Crews open this cover on top of a drone's body at every battery change, often in drizzle, and we need 20 a year. It covers an opening in a curved skin whose surface is given; seen from above it may take 480 mm from y = -213 to 267 and 375 mm across, with x = y = 0 under the rotors' centre and y aft. A foam gasket, 4.5 mm wide and 3 mm thick when free, lies on the skin just inside the cover's edge and wants squeezing by about a third, the skin's flange ends 18 mm inside that edge, and receptacles for captive 4 mm quarter-turn studs with 6 mm flush heads wait at x = ±22, ±87, ±137, ±165, ±109 and ±30, at y = -195, -143, -80, 62, 143 and 248 in that order, square to the skin and with their faces 0.6 mm above it.

The cover has to press evenly on a soft seal between studs that stand up to about 145 mm apart, and still be light. I sinter it in PA12, which follows the double curve without a mould, and spray it satin.

The wall is 1.4 mm thick, with its inner face 2.1 mm above the skin: that squeezes the 3 mm gasket by 30%. A rib 3 mm wide runs round 20 mm inside the edge and reaches 3 mm below the skin's surface. It stiffens the wall between studs, and it drops in 2 mm clear of the flange, so it also finds the cover's place. Outside the gasket the edge rolls down to 0.4 mm above the skin and shields the foam. Each stud has a pad 8 mm across, whose underside stands 0.6 mm above the skin, with a countersink for the flush head.

CAD program (CadQuery, mm):

```python
"""Hatch."""

import math
import cadquery as cq

SIDES = (1, -1)
PLAY = 0.3  # round printed pieces
HULL = [
    # y, top, ridge, flank (x, z), chine (x, z), chine's rounding, bilge (x, z), tuck (x, z), keel, bottom
    (-590, 250, 5, (13, 246), (21, 241), 5, (15, 237), (10, 235), 5, 234),
    (-557, 278, 12, (35, 268), (51, 243), 7, (38, 226), (23, 220), 11, 218),
    (-492, 305, 18, (39, 283), (72, 241), 8, (60, 214), (37, 203), 17, 199),
    (-418, 327, 18, (60, 301), (89, 239), 10, (77, 205), (49, 188), 22, 183),
    (-348, 342, 14, (73, 308), (102, 250), 22, (87, 198), (54, 175), 26, 168),
    (-291, 353, 14, (70, 305), (107, 260), 28, (99, 194), (59, 169), 27, 150),
    (-257, 358, 20, (70, 310), (118, 269), 29, (106, 189), (63, 166), 26, 138),
    (-212, 362, 27, (77, 318), (130, 270), 30, (111, 191), (67, 163), 41, 100),
    (-154, 370, 33, (91, 314), (157, 262), 30, (132, 191), (76, 156), 47, 100),
    (-117, 374, 37, (119, 312), (213, 253), 25, (178, 183), (89, 147), 57, 100),
    (-82, 376, 35, (137, 317), (210, 266), 16, (195, 166), (102, 132), 62, 100),
    (-21, 379, 37, (150, 333), (200, 283), 13, (205, 145), (99, 131), 60, 100),
    (59, 383, 44, (141, 336), (193, 271), 12, (204, 153), (89, 143), 58, 100),
    (119, 381, 53, (121, 339), (208, 250), 16, (204, 166), (79, 152), 58, 100),
    (160, 384, 55, (104, 341), (174, 246), 26, (166, 178), (70, 159), 54, 100),
    (202, 389, 53, (94, 342), (126, 243), 28, (122, 185), (61, 163), 40, 140),
    (263, 373, 36, (72, 337), (108, 242), 28, (97, 192), (55, 173), 28, 166),
    (335, 376, 21, (53, 330), (107, 248), 26, (79, 207), (46, 192), 22, 188),
    (394, 376, 15, (36, 336), (64, 282), 18, (48, 250), (30, 238), 14, 234),
    (445, 374, 12, (20, 356), (27, 335), 8, (22, 318), (14, 310), 7, 307),
    (476, 368, 5, (10, 361), (11, 354), 3, (11, 346), (7, 342), 3, 341),
]
KNOTS = [0.0] * 4 + [k + 0.5 for k in range(1, 9)] + [10.0] * 4  # of each half section
WALL = 1.2
HATCH_FRONT, HATCH_REAR = -211, 264
HATCH_PLAN = [(32, -203), (68, -178), (100, -144), (142, -91), (173, -38), (183, 16), (170, 80), (126, 138), (90, 194), (52, 250)]
HATCH_IN = 2.1
HATCH_OUT = 3.5
HATCH_FROM_Z = 276
RIM_T = 3
RIB_INSET = 19
RIB_W = 3
HATCH_ROLL = 45  # it is drawn as it stands in the printer, from corner to corner
HATCH_LIP, HATCH_LIP_Z, HATCH_LIP_R = 1, 0.4, 2  # the rolled edge, outside the gasket
SEAT_Z, HATCH_PAD = 0.6, 3.7  # the faces of each stud's pad, above the skin
STUD_D = 4
STUD_HEAD = 6
HATCH_STUDS = [(22, -195), (87, -143), (137, -80), (165, 62), (109, 143), (30, 248)]
GASKET_INSET = 0.6


def hull_net(grow):
    """The control points of the skin's left half, from keel to spine at each station, moved outward by grow."""
    rings = []
    for y, top, ridge, flank, chine, rounding, bilge, tuck, keel, bottom in HULL:
        above, below = (
            (cq.Vector(chine) + (cq.Vector(to) - cq.Vector(chine)).normalized() * rounding).toTuple()[:2]
            for to in (flank, bilge)
        )
        half = [*[(share * keel, bottom) for share in (0, 0.35, 0.75, 1)], tuck, bilge, below, chine, above, flank, (ridge, top), (0, top)]
        rings.append([cq.Vector(x, y, z) for x, z in half])
    nose, tail = ([cq.Vector(0, row[0], row[4][1])] * len(half) for row in (HULL[0], HULL[-1]))
    moved = []
    for before, ring, after in zip([nose, *rings], rings, [*rings[1:], tail]):
        moved.append([])
        for k, point in enumerate(ring):
            if k < 2:
                around = cq.Vector(1, 0, 0)
            elif k > 9:
                around = cq.Vector(-1, 0, 0)
            else:
                around = (ring[k + 1] - point).normalized() + (point - ring[k - 1]).normalized()
            normal = (after[k] - before[k]).cross(around).normalized()
            across = cq.Vector(normal.x, 0, normal.z)
            moved[-1].append(point + across * (grow / max(across.Length ** 2, 0.3)))
    return [[a * 2 - b for a, b in zip(nose, moved[0])], nose, *moved, tail, [a * 2 - b for a, b in zip(tail, moved[-1])]]


def blend(values, t):
    """A uniform cubic B-spline's value at t."""
    k, f = int(t), t % 1
    weights = ((1 - f) ** 3, 3 * f ** 3 - 6 * f ** 2 + 4, -3 * f ** 3 + 3 * f ** 2 + 3 * f + 1, f ** 3)
    a, b, c, d = (value * (weight / 6) for value, weight in zip(values[k - 1:k + 3], weights))
    return a + b + c + d


def station(y):
    stations = [ring[0].y for ring in hull_net(0)]
    low, high = 1.05, len(stations) - 2.08
    for _ in range(50):
        middle = (low + high) / 2
        low, high = (middle, high) if blend(stations, middle) < y else (low, middle)
    return low


def section_poles(t, grow):
    return [blend(line, t) for line in zip(*hull_net(grow))]


def section_point(poles, u):
    """The point at u of a half section, a cubic B-spline over KNOTS."""
    k = max(i for i in range(3, 12) if KNOTS[i] <= u)
    points = poles[k - 3:k + 1]
    for r in (1, 2, 3):
        points = [
            a + (b - a) * ((u - KNOTS[i]) / (KNOTS[i + 4 - r] - KNOTS[i]))
            for i, (a, b) in enumerate(zip(points, points[1:]), k - 3 + r)
        ]
    return points[0]


def hull_section(t, grow):
    poles = section_poles(t, grow)
    edges = []
    for half in (poles, [cq.Vector(-p.x, p.y, p.z) for p in reversed(poles)]):
        # a cubic's end tangent is 3 / (first knot span of 1.5) times its first leg
        tangents = [(half[1] - half[0]) * 2, (half[-1] - half[-2]) * 2]
        points = [section_point(half, u) for u in KNOTS[3:13]]
        edges.append(cq.Edge.makeSpline(points, tangents, parameters=KNOTS[3:13], scale=False))
    return cq.Wire.assembleEdges(edges)


def hull(grow, y0, y1):
    """The solid within the skin moved outward by grow, from y0 to y1."""
    t0, t1 = station(y0), station(y1)
    steps = max(math.ceil(4 * (t1 - t0)), 3)
    sections = [hull_section(t0 + (t1 - t0) * k / steps, grow) for k in range(steps + 1)]
    return cq.Workplane(obj=cq.Solid.makeLoft(sections))


def hatch_prism(inset):
    """What lies within the hatch's outline, seen from above."""
    points = [(0, HATCH_FRONT), *HATCH_PLAN, (0, HATCH_REAR), *[(-x, y) for x, y in reversed(HATCH_PLAN)]]
    rim = cq.Edge.makeSpline([cq.Vector(x, y, HATCH_FROM_Z) for x, y in points], periodic=True)
    inner = [rim.positionAt(k / 48) + cq.Vector(0, 0, inset).cross(rim.tangentAt(k / 48)) for k in range(48)]
    edges = [
        cq.Edge.makeSpline((inner * 2)[k:k + 5], [rim.tangentAt(n % 48 / 48) for n in (k, k + 4)])
        for k in range(2, 48, 4)
    ]
    return cq.Workplane(obj=cq.Solid.extrudeLinear(cq.Wire.assembleEdges(edges), [], cq.Vector(0, 0, 140)))


def hatch_layer(inset, inner, outer):
    """What lies within the hatch's outline, between two heights above the skin."""
    y0, y1 = HATCH_FRONT - 10, HATCH_REAR + 10
    return hatch_prism(inset).intersect(hull(outer, y0, y1)).cut(hull(inner, y0, y1))


def on_skin(x, y):
    """The point of the upper skin above (x, y)."""
    poles = section_poles(station(y), 0)
    low, high = 6.5, 10  # from chine to spine
    for _ in range(50):
        middle = (low + high) / 2
        low, high = (middle, high) if section_point(poles, middle).x > x else (low, middle)
    return section_point(poles, low)


def hatch_seats():
    """The places of the hatch studs on the skin, z outward."""
    seats = []
    for x, y in HATCH_STUDS:
        point = on_skin(x, y)
        normal = (on_skin(x + 2, y) - on_skin(x - 2, y)).cross(on_skin(x, y + 2) - on_skin(x, y - 2))
        seats += [
            cq.Location(cq.Plane((side * point.x, point.y, point.z), normal=(side * normal.x, normal.y, normal.z)))
            for side in SIDES
        ]
    return seats


def at_seats(body, seats):
    return cq.Workplane(obj=cq.Compound.makeCompound([body.val().moved(seat) for seat in seats]))


room = hatch_layer(GASKET_INSET / 2, -WALL, HATCH_IN)
rib = hatch_layer(RIB_INSET, -RIM_T, (HATCH_IN + HATCH_OUT) / 2).cut(hatch_prism(RIB_INSET + RIB_W))

hatch = (
    hatch_layer(-HATCH_LIP, HATCH_LIP_Z, HATCH_OUT)
    .faces()
    .sort(lambda face: face.Area())[-2:]
    .edges()
    .filter(lambda edge: abs(edge.Center().x) > 1)
    .fillet(HATCH_LIP_R)
    .cut(room)
    .union(rib)
)

seats = hatch_seats()
pad = cq.Workplane("XY", origin=(0, 0, SEAT_Z)).circle(STUD_HEAD / 2 + 1).extrude(HATCH_PAD - SEAT_Z)
sink_depth = STUD_HEAD / 2 - 1
sink = cq.Workplane(obj=cq.Solid.makeCone(1, STUD_HEAD / 2, sink_depth)).translate((0, 0, HATCH_PAD - sink_depth))
bore = cq.Workplane("XY").circle((STUD_D + PLAY) / 2).extrude(5, both=True)

hatch = (
    hatch.union(at_seats(pad, seats))
    .cut(at_seats(sink, seats))
    .cut(at_seats(bore, seats))
    .rotate((0, 0, 0), (0, 1, 0), HATCH_ROLL)
)

result = hatch
```
